Right half of a toy bell that hangs under a toy pig's collar. It is there for its looks and needn't ring. It meets the left half on the pig's middle plane.

Datum: the lowest point of the collar's rim. "Down" is away from the neck's axis, "ahead" is along it.
- The rim above is an oval of 85 x 74 mm.
- Two Ts point down, and the closed bell must hang on both without twisting. Each has a neck 1.7 mm long and a head 1.3 mm long. At the datum: neck 2 mm thick, head 4.2, 4.8 wide. 10 mm behind it: neck 3 mm, head 5.4, 6.4 wide.
- The left half is a ball about a point 5.8 down and 1.6 ahead. On its underside the joint is recessed 1.2 mm deep inside a radius of 6.46 mm.
- A ribbon, 3.8 x 0.3 mm, passes through from side to side.
- Yearly need: 60,000. Small children pull at it.

Two halves that close round the Ts need no opening wide enough for the T heads to slip out. I mould this half in ABS and glue it to the left one.

The ball has a 7.4 mm radius and a 2 mm wall, which thins to 1.4 mm under the collar, where it grips the front T. A band round it stands out to 8.9 mm. A stem of 6.4 mm radius runs back from the ball under collar and chest, long enough to hold both pockets. These have 0.1 mm of play round the Ts at the joint. Since the Ts stand 10 mm apart, they stop the bell from twisting on either one.

A lip on the underside, 0.9 mm thick and 1.05 mm long, enters the left half's recess. It lines the halves up and covers the joint where it shows.

The side hole is 4.2 mm across at its inner end and widens outward, so the 3.8 mm ribbon passes flat. A narrow slit in front gives the look of a bell.

The roof of the hollow, under the collar, is flat. If it followed the collar's oval, it would rise by 0.1 mm from the joint outward and hook on the mould's core. The roof, the pockets' walls and the flat rear ends of the hollow and the stem have 0.6 degrees of draft; that takes 0.03 mm of the pockets' play at their far ends and leaves 0.07 mm. Only the lip, 1 mm long, does without.

The model, in FreeCAD:

```python
"""Bell right, in millimetres, where it sits in the pig: x to the pig's left, y to its rear, z up.

The brief's datum lies at (0, -23.4, 28.3). Its "ahead" is the z of NECK, and its "down" is the -y of NECK.
The half is drawn on the left and mirrored at the end.
"""

import math
import FreeCAD as App
import Part
from FreeCAD import Vector

DRAFT = 0.6
SHUT_OFF = 3  # the edges of an opening in a shell lean so much, since the mould's steel shuts on steel there
FAR = 60  # beyond either side of the shells
LIP_H = 1.2
NECK_TILT = 28
NECK = App.Placement(Vector(0, -6, 61), App.Rotation(Vector(1, 0, 0), 90 - NECK_TILT))  # z points to the head
FIT = 0.15  # play between mouldings
COLLAR = (42.5, 37)
BELL_AT, BELL_R, BELL_WALL = (-27.5, 24), 7.4, 2
BELL_BAND_R, BELL_BAND_W, BELL_BAND_TILT = 8.9, 2.6, -12
BELL_BASE_R, BELL_BASE_Y = 6.4, (-24, -10.6)
BELL_EYE, BELL_EYE_D = (-29.6, 27), 4.2
COLLAR_TONGUE, CHEST_TONGUE, TONGUE_L = (0, 2, 4.2, 2.4), (-10, 3, 5.4, 3.2), (1.7, 1.3)  # the last: neck and head long
TO_REAR = App.Rotation(Vector(0, 1, 1), 180)  # turns z to the rear and x to the right


def placed(shape, placement):
    return shape.transformed(placement.toMatrix())


def peg(at, d, x0, x1, draft=DRAFT):
    """A round boss or core pin across the pig, d at x0, that narrows toward x1 (widens, if the draft is negative)."""
    base, axis, length = Vector(x0, *at), Vector(x1 - x0, 0, 0), abs(x1 - x0)
    if not draft:
        return Part.makeCylinder(d / 2, length, base, axis)
    return Part.makeCone(d / 2, d / 2 - length * math.tan(math.radians(draft)), length, base, axis)


def rib(ys, zs, x0, x1, draft=DRAFT):
    """A rib or pocket across the pig with that section at x0, drafted like a peg."""
    less = abs(x1 - x0) * math.tan(math.radians(draft))
    sections = []
    for x, e in ((x0, 0), (x1, less)):
        points = [Vector(x, ys[0] + e, zs[0] + e), Vector(x, ys[1] - e, zs[0] + e),
                  Vector(x, ys[1] - e, zs[1] - e), Vector(x, ys[0] + e, zs[1] - e)]
        sections.append(Part.makePolygon(points + points[:1]))
    return Part.makeLoft(sections, True, True)


def block(xs, ys, zs):
    return Part.makeBox(xs[1] - xs[0], ys[1] - ys[0], zs[1] - zs[0], Vector(xs[0], ys[0], zs[0]))


def neck_tube(axes, more, w0, w1):
    """An oval cylinder along the neck."""
    oval = Part.Ellipse(Vector(0, 0, w0), axes[0] + more, axes[1] + more).toShape()
    oval.rotate(Vector(0, 0, 0), Vector(0, 0, 1), 180)
    return placed(Part.Face(Part.Wire([oval])).extrude(Vector(0, 0, w1 - w0)), NECK)


def beyond(y, zs):
    """What lies beyond y at the joint; its face leans for draft, so that a piece cut off by it narrows outward."""
    return placed(block((-20, 20), (0, 20), zs), App.Placement(Vector(0, y, 0), App.Rotation(Vector(0, 0, 1), -DRAFT)))


def other_side(part):
    return part.mirror(Vector(0, 0, 0), Vector(1, 0, 0))


def bell_tongue(sizes, root, more=0):
    """A T under the collar or the chest that the bell's halves close round; its neck reaches root above the collar's rim. It is drafted, for its pocket."""
    (w, neck, head, half), (neck_l, head_l), v = sizes, TONGUE_L, -COLLAR[1]
    return [placed(rib((v - neck_l - 0.2, v + root), (w - neck / 2 - more, w + neck / 2 + more), 0, half + more), NECK),
            placed(rib((v - neck_l - head_l - more, v - neck_l + more), (w - head / 2 - more, w + head / 2 + more), 0, half + more), NECK)]


def bell_pockets(more):
    return [*bell_tongue(COLLAR_TONGUE, 0.6, more), *bell_tongue(CHEST_TONGUE, 0.6, more)]


def bell_room():
    """The bell's hollow, a little short of the collar; its roof is flat, since one that followed the collar would hook on the core."""
    ball = placed(Part.makeSphere(BELL_R - BELL_WALL), App.Placement(Vector(0, *BELL_AT), App.Rotation(Vector(1, 1, 1), 120)))
    stem = placed(Part.makeCylinder(3.2, 7.5), App.Placement(Vector(0, BELL_AT[0] + 1, BELL_AT[1] - 2.2), TO_REAR))  # 1 mm too long, for the cut at its rear
    roof = placed(beyond(FIT - COLLAR[1] - TONGUE_L[0], (-20, 20)), NECK)
    rear = beyond(BELL_AT[0] + 7.5, (0, FAR))
    return ball.fuse(stem).cut(roof).cut(rear).removeSplitter()


def bell_slit():
    return rib((BELL_AT[0] - 30, BELL_AT[0] - 3), (BELL_AT[1] - 1.6, BELL_AT[1] - 0.2), -1, 3.6, SHUT_OFF)


def bell_lip(inset, x0, x1, more=0):
    """The step in the seam, under the ball."""
    return peg(BELL_AT, 2 * (BELL_R - inset), x0, x1, 0).common(block((-5, 5), (-FAR, BELL_AT[0] + 1 + more), (0, BELL_AT[1] - 2.6 + more)))


def bell_half():
    """A ball with a band round it, on a stem that lies against collar and chest."""
    centre = Vector(0, *BELL_AT)
    half_turn = App.Rotation(Vector(0, 0, 1), 180)
    ball = placed(Part.makeSphere(BELL_R), App.Placement(centre, half_turn))
    band = placed(Part.makeTorus(BELL_BAND_R - BELL_BAND_W / 2, BELL_BAND_W / 2),
                  App.Placement(centre, App.Rotation(Vector(1, 0, 0), BELL_BAND_TILT) * half_turn))
    stem = placed(Part.makeCylinder(BELL_BASE_R, BELL_BASE_Y[1] - BELL_BASE_Y[0] + 1),
                  App.Placement(Vector(0, BELL_BASE_Y[0], BELL_AT[1]), TO_REAR))
    half = ball.fuse(band).fuse(stem).removeSplitter()
    half = half.cut(beyond(BELL_BASE_Y[1], (0, FAR)))  # the stem's rear end, with its draft
    half = half.cut(block((-FAR, 0), (-100, 100), (0, 150)))
    half = half.cut(neck_tube(COLLAR, FIT, -20, 20))
    for tool in [bell_room(), peg(BELL_EYE, BELL_EYE_D, 1.2, 12, -SHUT_OFF), bell_slit(), *bell_pockets(0.1)]:
        half = half.cut(tool)
    return half.removeSplitter()


lip = bell_lip(BELL_WALL / 2, FIT - LIP_H, 0).cut(bell_lip(BELL_WALL - 0.08, -2, 1, 1))
bell = bell_half().fuse(lip).removeSplitter()

result = other_side(bell)
Part.show(result)
```
